- Carries part of a tug's towing load from the hitch post forward to the frame's rear cross member.
- The two stand 126 mm apart, face to face. Both have a 9 mm hole on one common axis, the datum; M8 screws can come through them and reach 16 and 17 mm past the faces.
- Cross member: aluminium profile. On the datum it has a slot 8.2 mm wide between 2 mm lips; the thick corners, each with a 4 mm bore along it, start 8.3 mm from the slot's middle.
- Post: hollow aluminium profile. Ribs stand 4.6 to 6.8 mm from the datum, behind a thin face.
- Another bar runs above, 15 mm over the datum.
- Load: the train pulls with 1110 N, 205 mm below the post's upper fixing; the rod is 164 mm below it. That makes 1390 N of tension.
- Under a roof, with dust and some splashes. 100 a year.

Tension is no problem for a steel rod; the soft profiles at its ends are. A thin rod would stand on the slot's lips and bend them in as the screw is tightened. At 25 mm across it bridges the slot and bears on the thick corners beyond, and at the other end it covers both ribs of the post. It still passes 2.5 mm under the bar above.

The screws get 15 N m, which clamps with about 9 kN. On the 90 mm² of corner under the rod that is some 100 MPa, at which the aluminium may set by a few hundredths of a millimetre. The clamping force is well over the 1390 N that tries to part the joint.

The rod is bright bar, faced to 126 mm so that it fills the gap without bending the post, and chamfered 0.5 mm. Each end has an M8 thread 21 mm deep, so neither screw can run out of thread before it clamps. Zinc plating keeps rust off.

The part in CadQuery (millimetres):

```python
"""Tow rod."""

import cadquery as cq

BAR = 30
HALF = BAR / 2
PITCH = {3: 0.5, 4: 0.7, 5: 0.8, 6: 1, 8: 1.25, 10: 1.5}
LEAD_IN = 0.5
TAP_DRILL = {3: 2.5, 4: 3.3, 5: 4.2, 6: 5, 8: 6.8, 10: 8.5}
DECK_L = 940
FRONT_AXLE_Y = 181
WHEELBASE = 522
MID_Y = FRONT_AXLE_Y + WHEELBASE / 2
FRAME_T = 4
FRAME_END = 376
END_CROSS_Y = FRAME_END - FRAME_T - HALF
TOW_ROD_D = 25
TOW_ROD_TAP = 21
TOW_ROD_L = DECK_L - MID_Y - END_CROSS_Y - HALF


def tapped(face, d, depth):
    """Blind tapped holes; the drill goes three pitches past the thread."""
    return face.cboreHole(TAP_DRILL[d], d, depth, depth + 3 * PITCH[d])


rod = (
    cq.Workplane("XY")
    .circle(TOW_ROD_D / 2)
    .extrude(TOW_ROD_L)
    .edges("%CIRCLE")
    .chamfer(LEAD_IN)
)
rod = tapped(rod.faces("<Z").workplane(), 8, TOW_ROD_TAP)
rod = tapped(rod.faces(">Z").workplane(), 8, TOW_ROD_TAP)

result = rod
```
